The top of our welding table tilts on two posts, and this part joins top to post at each end and sets the angle. The pivot is the datum: an M8 bolt through the post, whose flat outer face the part lies against.

Above, a rail under the top, its face flush with the post's, offers two M8 holes, 43 mm up and 110 mm apart; its flange is 73 mm up. Below, 56 mm under the pivot, a clamping stud screws into the post. It has an 8 mm shank, then a step 14.8 mm in diameter and 4.4 mm long, then a 22 mm flange. Four turns back withdraw it 5 mm.

The top must lock level, at 30 and 90 degrees towards the welder, and at 30, 65 and 85 degrees away. The stud clamps with about 3 kN, while an off-centre load turns each end with 64 Nm. The pivot carries up to 870 N of weight, and holding that turn at the stud adds 64 / 0.056 = 1,140 N sideways, together about 1.4 kN. The leg head starts 81 mm below the pivot. Quantity: 40,000 a year, for damp and spatter.

Friction alone won't hold the angle. 3 kN on both faces at 56 mm radius gives 3,000 × 0.15 × 2 × 0.056 = 50 Nm, against 64 Nm. So the plate locks by shape.

An 8.5 mm arc slot lets the 8 mm shank pass through the whole swing. Six 15 mm notches along it take the stud's 14.8 mm step at the required angles. The plate is 4.76 mm thick, slightly more than the 4.4 mm step, so the flange squeezes the plate before the step can touch the post.

The lower edge is a 72 mm radius about the pivot. That leaves 8.5 mm of steel outside the notches and clears the leg head by 9 mm. The upper edge is 56 mm up, enough to surround the rail bolts.

It is blanked from S235 with its holes and slot in one compound die, so the notches keep their place relative to the pivot. Then it is tumbled and zinc plated. Being flat, the same plate serves both ends.

CAD program (FreeCAD, mm):

```python
"""Quadrant."""

import math

import FreeCAD as App
import Part
from FreeCAD import Vector

PLATE = 4.76
M8_HOLE = 9
PIVOT_HOLE = 8.2
CORNER_R = 3
QUADRANT_T, QUADRANT_R, ARC_R, ARC_W, NOTCH_D = PLATE, 72, 56, 8.5, 15
TILT_PARKED, TILT_STOWED = -65, -85  # degrees of tilt; minus is away from the welder
NOTCHES = [(-ARC_R * math.sin(math.radians(tilt)), -ARC_R * math.cos(math.radians(tilt))) for tilt in (TILT_STOWED, TILT_PARKED, -30, 0, 30, 90)]
QUADRANT_UP, QUADRANT_BOLT_Y, QUADRANT_BOLT_UP = 56, 55, 43


def centred(pitch):
    return (-pitch / 2, pitch / 2)


def arc(start, middle, end):
    return Part.Arc(Vector(*start), Vector(*middle), Vector(*end)).toShape()


def prism(edges):
    return Part.Face(Part.Wire(edges)).extrude(Vector(0, 0, QUADRANT_T))


def hole(x, y, diameter):
    return Part.makeCylinder(diameter / 2, QUADRANT_T, Vector(x, y, 0))


outline = Part.makePolygon([
    Vector(QUADRANT_R, 0, 0),
    Vector(QUADRANT_R, QUADRANT_UP, 0),
    Vector(-QUADRANT_R, QUADRANT_UP, 0),
    Vector(-QUADRANT_R, 0, 0),
])
plate = prism(outline.Edges + [arc((-QUADRANT_R, 0), (0, -QUADRANT_R), (QUADRANT_R, 0))])
corners = [e for e in plate.Edges if abs(e.CenterOfMass.y - QUADRANT_UP) < 0.01 and abs(e.Length - QUADRANT_T) < 0.01]
plate = plate.makeFillet(CORNER_R, corners)

inner, outer = ARC_R - ARC_W / 2, ARC_R + ARC_W / 2
slot = prism([
    arc((-outer, 0), (0, -outer), (outer, 0)),
    arc((outer, 0), (ARC_R, ARC_W / 2), (inner, 0)),
    arc((inner, 0), (0, -inner), (-inner, 0)),
    arc((-inner, 0), (-ARC_R, ARC_W / 2), (-outer, 0)),
])
plate = plate.cut(slot)
for x, y in NOTCHES:
    plate = plate.cut(hole(x, y, NOTCH_D))
plate = plate.cut(hole(0, 0, PIVOT_HOLE))
for y in centred(2 * QUADRANT_BOLT_Y):
    plate = plate.cut(hole(y, QUADRANT_BOLT_UP, M8_HOLE))

result = plate.removeSplitter()
Part.show(result)
```
